Please design the long member under each side of a workbench top; we need 1600 a year. The datum is the middle of its length, x along it.

- Ends: two 45 mm square posts, inner faces at x = ±495. Their slots take M12 bolt heads, with a key hole on the member's axis.
- Above: boards held by M8 slot nuts at x = ±67.5, ±202.5, ±337.5 and ±472.5.
- Below: a 9.5 mm panel stands on edge and reaches 11.7 mm into the member.
- Outside: brackets at x = ±382.5, each on two M8 screws 70 mm apart, pull outward with 1.1 kN.
- Inside: a 45 mm square crossbeam butts on at x = 292.5. The head of its M12 end bolt lies in this member and is turned with a 6 mm key. It pushes up or down with 1 kN.

It is used indoors.

All four sides have something to hold, so a 45 mm square aluminium profile with a 10 mm slot in each face does every job with one section. It matches the posts and needs only sawing, drilling and tapping.

The length is 990 mm, the clear distance between the posts. The core hole is tapped M12, 27 mm deep, at both ends for the post bolts. The panel reaches up into the lower slot, which is 10.1 mm wide and 12.5 mm deep.

The crossbeam's bolt head sits in the inner slot, where no key could reach it. An 8 mm hole at x = 292.5 therefore runs from slot floor to slot floor, and a 6 mm hexagon key, 6.9 mm over its corners, passes through from outside.

The crossbeam bends the rail with 1000 x 0.2025 x 0.7875 / 0.99 = 161 N m, the brackets sideways with 1100 x 0.1125 = 124 N m. At a section modulus of about 8000 mm³ the corner sees some 35 MPa, which is low for 6063-T6.

CAD program (FreeCAD, mm):

```python
"""Top rail. Its length, the brief's x, lies along z here, about its middle; y is up."""

import FreeCAD as App
import Part
from FreeCAD import Vector

GRID, SLOT_W, SLOT_LIP, SLOT_ROOM, SLOT_DEPTH, CORE_D, PROFILE_R = 45, 10.1, 6, 20, 12.5, 10.2, 3
CORNER_VOID = 7.5
PLANK_CELLS = 6
PLANK_W = PLANK_CELLS * GRID
FRAME_X = 4 * PLANK_W
LONG_RAIL = FRAME_X - 2 * GRID
BEARER_X = PLANK_W + GRID / 2
CORE_THREAD, CORE_THREAD_L, ACCESS_D = 12, 27, 8
Z = Vector(0, 0, 1)
above = 0.1


def rounded_bar(x, y, width, r, length):
    """A square bar about (x, y), with its long edges rounded."""
    box = Part.makeBox(width, width, length, Vector(x - width / 2, y - width / 2, -length / 2))
    return box.makeFillet(r, [e for e in box.Edges if e.BoundBox.ZLength > length / 2])


def profile_bar(length):
    """A 45 mm cell with a core, a slot in each side and a void in each corner."""
    half = [(1, SLOT_W / 2), (-SLOT_LIP, SLOT_W / 2), (-SLOT_LIP, SLOT_ROOM / 2), (-SLOT_LIP - 3, SLOT_ROOM / 2), (-SLOT_DEPTH, SLOT_ROOM / 2 - 3.5)]
    outline = half + [(x, -y) for x, y in half[::-1]]
    points = [Vector(GRID / 2 + x, y, -length / 2) for x, y in outline]
    slot = Part.Face(Part.makePolygon(points + points[:1])).extrude(Vector(0, 0, length))
    voids = [slot.rotated(Vector(), Z, angle) for angle in (0, 90, 180, 270)]
    voids.append(Part.makeCylinder(CORE_D / 2, length, Vector(0, 0, -length / 2)))
    middle = (GRID - CORNER_VOID - 5) / 2
    for x in (-middle, middle):
        for y in (-middle, middle):
            voids.append(rounded_bar(x, y, CORNER_VOID, 1.5, length))
    return rounded_bar(0, 0, GRID, PROFILE_R, length).cut(voids)


def core_threads(length, depth=CORE_THREAD_L):
    return [Part.makeCylinder(CORE_THREAD / 2, depth + above, Vector(0, 0, side * (length / 2 + above)), Vector(0, 0, -side))
            for side in (1, -1)]


def access_holes(angles, heights):
    """The key reaches the head of a core bolt through these."""
    r = GRID / 2 - SLOT_DEPTH + above
    return [Part.makeCylinder(ACCESS_D / 2, 2 * r, Vector(r, 0, z), Vector(-1, 0, 0)).rotated(Vector(), Z, angle)
            for z in heights for angle in angles]


length = LONG_RAIL

bar = profile_bar(length)
for hole in access_holes((0,), (BEARER_X,)) + core_threads(length):
    bar = bar.cut(hole)

result = bar.removeSplitter()
Part.show(result)
```
